This bar holds 24 solenoids and clamps their rubber diaphragms on a plastic valve block, 196 × 36. Datum: middle of the face towards the block; z points away from it.

Valves stand at x = -80.5 to 80.5 in steps of 7, alternately at y = -6 and 6, starting at -6. Each solenoid has an M8 × 0.75 nose 5 long; its 12.7 shoulder must sit at z = 10. A 5 mm plunger passes through, its tip at z = 2. Each diaphragm is 8.8 across, with a bead of 5.8 to 7.8 diameter and 1.6 high, to be squeezed to 1.3 with 48 N.

M2.5 screws, 240 N each, arrive at x = -87.5 to 87.5 in steps of 7, alternately at y = -14 and 14. Dowels of 3 mm stand at (-93, 6) and (93, 3). Two M4 screws carry the unit from the side y = -18, at x = ±93, z = 5. Dry side; 30 a year.

With 24 fine threads and 26 clamp threads in one bar, aluminium 6061-T6 is easy to mill and strong enough; no liquid touches it. It is cut in three set-ups and anodised.

The solenoids' shoulders fix the thickness at 10. Each valve has a recess 9.2 across and 1.3 deep, so the depth alone sets the bead's squeeze, and the rubber has room to bulge. A 5.5 hole gives the plunger 0.25 all round. The solenoid's thread is drilled to 7.7, which leaves a 1 mm lip above the bead. Its 48 N shear that lip with 48 / (π × 7.25 × 1) = 2.1 MPa.

The clamp screws' holes are tapped through the full 10 mm. Dowel holes are blind, 6 deep. The two side threads are tapped 10 deep and end short of the dowels.

CAD program (CadQuery, mm):

```python
"""Lower retainer."""

import cadquery as cq

PITCH = {2: 0.4, 2.5: 0.45, 3: 0.5, 4: 0.7, 5: 0.8, 6: 1}
RETAINER_T = 10
NOSE_D = 8
NOSE_PITCH = 0.75
NOSE_TAPPED, NOSE_DRILLED, PLUNGER_WAY_D = 6.5, 7.7, 5.5
RECESS_D = 9.2
RECESS_DEPTH = 1.3
DOWEL_D = 3
DOWEL_SEAT = 6
LOWER_L = 196
LOWER_W = 36
LOWER_COUNT, LOWER_STEP, LOWER_ROW, LOWER_SCREW_ROW = 24, 7, 6, 14
LOWER_VALVES = [((i - (LOWER_COUNT - 1) / 2) * LOWER_STEP, LOWER_ROW if i % 2 else -LOWER_ROW) for i in range(LOWER_COUNT)]
LOWER_SCREWS = [((i - (LOWER_COUNT - 1) / 2) * LOWER_STEP, -LOWER_SCREW_ROW if i % 2 else LOWER_SCREW_ROW) for i in range(-1, LOWER_COUNT + 1)]
LOWER_DOWELS = [(-93, 6), (93, 3)]
LOWER_MOUNT_X, LOWER_MOUNT_TAPPED, LOWER_MOUNT_DRILLED = 93, 10, 12


def blind_threads(body, face, points, d, tapped, drilled, pitch=None):
    return (
        body.copyWorkplane(face)
        .pushPoints(points)
        .hole(d, tapped)
        .pushPoints(points)
        .hole(d - (pitch or PITCH[d]), drilled)
    )


def retainer_holes(body, valves, screws, dowels):
    top = cq.Workplane("XY", origin=(0, 0, RETAINER_T))
    body = blind_threads(body, top, valves, NOSE_D, NOSE_TAPPED, NOSE_DRILLED, NOSE_PITCH)
    for spots, d in ((valves, PLUNGER_WAY_D), (screws, 2.5)):
        body = body.copyWorkplane(top).pushPoints(spots).hole(d)
    return (
        body.copyWorkplane(cq.Workplane("XY"))
        .pushPoints(valves)
        .circle(RECESS_D / 2)
        .cutBlind(RECESS_DEPTH)
        .pushPoints(dowels)
        .circle(DOWEL_D / 2)
        .cutBlind(DOWEL_SEAT)
    )


retainer = cq.Workplane("XY").box(LOWER_L, LOWER_W, RETAINER_T, centered=(True, True, False))
retainer = retainer_holes(retainer, LOWER_VALVES, LOWER_SCREWS, LOWER_DOWELS)
front = cq.Workplane("XZ", origin=(0, -LOWER_W / 2, RETAINER_T / 2))
retainer = blind_threads(retainer, front, [(side * LOWER_MOUNT_X, 0) for side in (-1, 1)], 4, LOWER_MOUNT_TAPPED, LOWER_MOUNT_DRILLED)

result = retainer
```
